Floor frame inside the base of an indoor robot. Datum: the ground under its centre, x right, y back, z up.
- Hangs under eight skirt lugs, faces at z 22, at (±70, ±150) and (±178, ±80). Each has a 10.8 mm pocket, 3.2 deep, and an M5 thread above.
- Carries two drive rockers, 92 wide, on 8 mm pins along y at x ±58, z 33, with 113.2 between the pins' clips. Pins go in from the front.
- Drive units need |y| < 48 free beyond |x| = 135.
- Four casters stand in the corners. At the frame's height they fill |x| 117 to 167 and |y| 104 to 204.
- Spring screws, M6, pull up with 91 N, 108 at most, at (−126, 36) and (126, −36), seated at z 27.2. The rockers' drop ends at that height.
- Bulkhead: seat at z 56, M4 at (−35, ±20) and (−35, ±76).
- Must clear 10 mm mats.
- Print bed 400 by 350. Four a year.

The lugs spread over 356 by 300, so the frame has to be nearly as big as the bed. A cross of 374 by 320 takes them all in and leaves room for a brim. I print it in PETG on its floor, so that the ribs bend along their layers.

The floor is 6 thick with its underside at z 16, 6 above a mat. Ribs 4 thick rise to z 56, which is also the bulkhead's seat. Notches 96 wide let the drive units through. Cheeks 10 thick hold each pin with 0.3 of play at each end, and windows in the outer ribs let the pin in from the front. Bores and windows have pointed roofs, because they are printed lying.

One block per side, 14 wide and tied between two ribs, anchors the spring's screw and stops the rocker at z 27.2. Low 10 mm spigots locate the lugs, and countersunk holes keep the screw heads off the ground.

The model, in FreeCAD:

```python
"""Chassis. Ribbed floor that hangs in the skirt, with the cheeks of the two rockers."""

from math import cos, radians, sin

import FreeCAD as App
import Part
from FreeCAD import Vector

BOSS_D = 14
FRONT_LUG = (70, 150)
SIDE_LUG = (178, 80)
LUG_W = 16
LUG_PILOT = (10, 3.2)
LUG_HOLE_D = 5.8                                             # through the spigots that locate the lugs, ISO 273 coarse for M5
WHEEL_D = 130
CHASSIS_Z, CHASSIS_T, RIB_T, RIB_TOP = 16, 6, 4, 56
CHASSIS_TOP = CHASSIS_Z + CHASSIS_T
CHASSIS_SINK_D = 11.3             # for ISO 10642 M5, with room for the steps of the layers
CHASSIS_CROSS, CHASSIS_SPINE = (374, 196), (172, 320)
ROCKER_BAY, PIN_WINDOW = (135, 96), 10  # inner edge and width of the floor's notches; ways through the ribs for the pivot pins
PIVOT_X, PIVOT_Z, PIVOT_R = 58, 33, 8
ROCKER_W = 92
ROCKER_T = 10
CHEEK_T, CHEEK_W, PIVOT_PLAY = 10, 20, 0.3
PIN_D = 8
SPRING_ARM = 68
SPRING_Y = -36
DROOP_GAP, DROOP_BLOCK_W = 3.8, 14                          # the wheel drops 7.6 before the rocker meets the chassis
DROOP_Z = PIVOT_Z + PIVOT_R - ROCKER_T - DROOP_GAP
BULKHEAD_X = -12
BULKHEAD_T = 8
BULKHEAD_SCREWS = [(BULKHEAD_X - 23, y) for y in (-76, -20, 20, 76)]


def insert_r(thread):
    """Radius of the hole that the stock heat-set inserts ask for."""
    return (thread + 1) / 2


def mirrored(x, y):
    """Rear right, rear left, front left, front right."""
    return [(x, y), (-x, y), (-x, -y), (x, -y)]


LUGS = mirrored(*FRONT_LUG) + mirrored(*SIDE_LUG)
PIVOTS = [(s * PIVOT_X, 0) for s in (-1, 1)]                 # left, right
SPRINGS = [(s * (PIVOT_X + SPRING_ARM), s * SPRING_Y) for s in (-1, 1)]


def block(x, y, length, width, bottom, top):
    """A box centred on x and y."""
    return Part.makeBox(length, width, top - bottom, Vector(x - length / 2, y - width / 2, bottom))


def floor_block(x, y, length, width):
    return block(x, y, length, width, CHASSIS_Z, CHASSIS_TOP)


def rib(x, y, length, width):
    return block(x, y, length, width, CHASSIS_TOP, RIB_TOP)


def teardrop(r, x, y):
    """Outline of a lying hole at a pivot's height, with its roof toward z."""
    pitch = radians(55)
    right = Vector(x + r * sin(pitch), y, PIVOT_Z + r * cos(pitch))
    left = Vector(x - r * sin(pitch), y, PIVOT_Z + r * cos(pitch))
    arc = Part.Arc(right, Vector(x, y, PIVOT_Z - r), left)
    roof = Part.makePolygon([left, Vector(x, y, PIVOT_Z + r / cos(pitch)), right])
    return Part.Wire([arc.toShape()] + roof.Edges)


rib_y, edge_y = (ROCKER_BAY[1] + RIB_T) / 2, (CHASSIS_CROSS[1] - RIB_T) / 2
end_x, end_y = (out - LUG_W / 2 - RIB_T for out in (SIDE_LUG[0], FRONT_LUG[1]))
cheek_y = ROCKER_W / 2 + PIVOT_PLAY

plan = floor_block(0, 0, *CHASSIS_CROSS).fuse(floor_block(0, 0, *CHASSIS_SPINE))
plan = plan.cut([floor_block(s * (ROCKER_BAY[0] + WHEEL_D / 2), 0, WHEEL_D, ROCKER_BAY[1]) for s in (-1, 1)])
plan = plan.removeSplitter()
chassis = plan.makeFillet(5, [e for e in plan.Edges if e.BoundBox.ZLength > CHASSIS_T / 2])

# Deep ribs run from lug to lug, and carry each rocker's cheeks
ribs = []
for y, half in ((rib_y, end_x), (edge_y, end_x), (end_y, FRONT_LUG[0])):
    ribs += [rib(0, s * y, 2 * half + RIB_T, RIB_T) for s in (-1, 1)]
for x in (BULKHEAD_SCREWS[0][0], BULKHEAD_X - BULKHEAD_T / 2, -BULKHEAD_SCREWS[0][0]):
    ribs.append(rib(x, 0, RIB_T, 2 * end_y))
for x, y in ((FRONT_LUG[0], end_y), (end_x, edge_y)):
    ribs += [rib(px, py, RIB_T, y - rib_y) for px, py in mirrored(x, (rib_y + y) / 2)]
for x, y in BULKHEAD_SCREWS:
    ribs.append(Part.makeCylinder(BOSS_D / 2, RIB_TOP - CHASSIS_TOP, Vector(x, y, CHASSIS_TOP)))
for x, y in mirrored(PIVOT_X, cheek_y + CHEEK_T / 2):
    ribs.append(rib(x, y, CHEEK_W, CHEEK_T))
chassis = chassis.fuse(ribs[0].multiFuse(ribs[1:]).removeSplitter()).removeSplitter()
chassis = chassis.makeChamfer(1, [
    e for e in chassis.Edges
    if abs(e.CenterOfMass.z - RIB_TOP) < 0.01 and abs(abs(e.CenterOfMass.y) - cheek_y) < 0.01
])

# Bores for the pivot pins, and windows in the ribs beyond them; both have roofs that print without support
seats = [(x, y) for x, _ in PIVOTS for y in (-cheek_y - CHEEK_T, cheek_y)]
bore_r = PIN_D / 2 + 0.1
for x, y in seats:
    chassis = chassis.cut(Part.Face(teardrop(bore_r, x, y)).extrude(Vector(0, CHEEK_T, 0)))
for x, y in seats:
    chassis = chassis.cut(Part.makeLoft([teardrop(bore_r + 0.5, x, y), teardrop(bore_r, x, y + 0.5)], True, True))
for y in (-end_y, -edge_y, edge_y, end_y):
    for x, _ in PIVOTS:
        window = Part.Face(teardrop(PIN_WINDOW / 2, x, y - RIB_T / 2))
        chassis = chassis.cut(window.extrude(Vector(0, RIB_T, 0)))

# The block that anchors a spring's screw also ends the rocker's drop
added = [block(x, 0, DROOP_BLOCK_W, 2 * rib_y, CHASSIS_TOP, DROOP_Z) for x, _ in SPRINGS]
holes = [Part.makeCylinder(insert_r(6), DROOP_Z - CHASSIS_Z, Vector(x, y, CHASSIS_Z)) for x, y in SPRINGS]
holes += [Part.makeCylinder(insert_r(4), 12, Vector(x, y, RIB_TOP - 12)) for x, y in BULKHEAD_SCREWS]

pilot = Part.makeCylinder(LUG_PILOT[0] / 2, LUG_PILOT[1])
pilot = pilot.makeChamfer(0.8, [e for e in pilot.Edges if abs(e.CenterOfMass.z - LUG_PILOT[1]) < 0.1])
sink_depth = (CHASSIS_SINK_D - LUG_HOLE_D) / 2               # 90 degree countersink
for x, y in LUGS:
    added.append(pilot.translated(Vector(x, y, CHASSIS_TOP)))
    bottom = Vector(x, y, CHASSIS_Z)
    hole = Part.makeCylinder(LUG_HOLE_D / 2, CHASSIS_T + LUG_PILOT[1], bottom)
    holes.append(hole.fuse(Part.makeCone(CHASSIS_SINK_D / 2, LUG_HOLE_D / 2, sink_depth, bottom)))

chassis = chassis.multiFuse(added).removeSplitter()
for hole in holes:
    chassis = chassis.cut(hole)

result = chassis.removeSplitter()
Part.show(result)
```
